Please design the mount for a small gel-filled pressure sensor in the end of an underwater hull. The sensor's gel must be open to the sea, and everything behind it dry at 1.5 bar.

The sensor is 3 mm across and stands 2.75 mm above its board. A 1.9 mm waist, from 1.2 to 2.3 mm above the board, carries an O-ring of 1.8 x 0.8. Its base is 3.3 mm square and 0.8 high, and a capacitor 0.9 high stands beside it. The board is 14 mm across and 1.6 thick, with flats 8.6 apart, and has four wires behind. It will be potted in epoxy.

The hull's port, from outside in: 9 mm for the guard's M27 x 1.5 thread and its relief; a 25.4 mm bore, 5 mm deep to a flat seat; a 21.2 mm bore, 3 deep, for an O-ring of 18 x 2; then M20 x 1.5 for 7 mm. A guard with an 18 to 24 mm ring presses on your part from outside. It must unscrew for replacement. Ten a year.

The sensor goes in from the dry side, so epoxy can be poured behind it without reaching the gel. The holder is turned from PVC, like the hull.

From the back, a 14.4 mm bore takes the board up to a ledge. Beyond it are a chamber 12 mm wide and 1 deep, for parts on the board, and a 1.8 mm front wall. Chamber and wall add up to 2.8 mm, so the sensor's 2.75 mm ends just under the face. Its 3.2 mm hole squeezes the small O-ring from 0.8 to 0.65 mm, about 19%. Behind the board, 10.6 mm is left for epoxy.

Outside, a 24 x 5 mm head sits on the port's seat. The 18 mm neck leaves the large O-ring 1.6 mm, a squeeze of 20%.

Two 2 mm holes in the face, 19 mm apart, take a pin spanner. The guard's ring covers most of each in use.

The part in CadQuery (millimetres):

```python
"""Sensor holder."""

import math
import cadquery as cq

LEAD_IN = 1
BREAK = 0.4
PORT_HEAD_D, PORT_HEAD_H, PORT_THREAD, PORT_THREAD_L = 24, 5, 20, 7
PORT_NECK = 18
PORT_GLAND_L = 3
PORT_SHANK = PORT_GLAND_L + PORT_THREAD_L
PIN_HOLE, PIN_HOLE_DEEP, PIN_HOLE_X = 2, 2.5, 9.5  # for a pin spanner
PORT_WALL, CHAMBER_D, CHAMBER_H, POT_D = 1.8, 12, 1, 14.4  # 10.6 mm of epoxy lie behind the board
PORT_LEDGE = PORT_HEAD_H - PORT_WALL - CHAMBER_H
SENSOR_BORE, SENSOR_LEAD_IN = 3.2, 0.2  # the sensor's O-ring is squeezed 19%


def half_section(*corners):
    """The sketch of a turned piece, from corners given as (diameter, z)."""
    return cq.Workplane("XZ").polyline([(d / 2, z) for d, z in corners]).close()


def rims(piece, *places):
    """The circular edges of a piece at each (diameter, z)."""
    return piece.edges("%CIRCLE").filter(
        lambda e: any(abs(2 * e.radius() - d) < 0.001 and abs(e.Center().z - z) < 0.001 for d, z in places)
    )


def drilled(d, depth):
    """A hole down from z = 0, with the drill's point."""
    point = d / 2 / math.tan(math.radians(59))
    return half_section((0, 0), (d, 0), (d, -depth), (0, -depth - point)).revolve(360, (0, 0, 0), (0, 1, 0))


def sensor_holder_turned():
    """z = 0 is the underside of its head. The sensor goes in from the dry side, and its gel lies open in the head's face."""
    wall_z = PORT_HEAD_H - PORT_WALL
    holder = half_section(
        (POT_D, -PORT_SHANK), (PORT_THREAD, -PORT_SHANK), (PORT_THREAD, -PORT_GLAND_L), (PORT_NECK, -PORT_GLAND_L), (PORT_NECK, 0), (PORT_HEAD_D, 0),
        (PORT_HEAD_D, PORT_HEAD_H), (SENSOR_BORE, PORT_HEAD_H), (SENSOR_BORE, wall_z), (CHAMBER_D, wall_z), (CHAMBER_D, PORT_LEDGE), (POT_D, PORT_LEDGE),
    ).revolve(360, (0, 0, 0), (0, 1, 0))
    holder = rims(holder, (PORT_THREAD, -PORT_SHANK)).chamfer(LEAD_IN)
    holder = rims(holder, (POT_D, -PORT_SHANK), (PORT_HEAD_D, PORT_HEAD_H)).chamfer(BREAK)
    return rims(holder, (SENSOR_BORE, wall_z)).chamfer(SENSOR_LEAD_IN)


holder = sensor_holder_turned()
for side in (-1, 1):
    holder = holder.cut(drilled(PIN_HOLE, PIN_HOLE_DEEP).translate((side * PIN_HOLE_X, 0, PORT_HEAD_H)))

result = holder
```
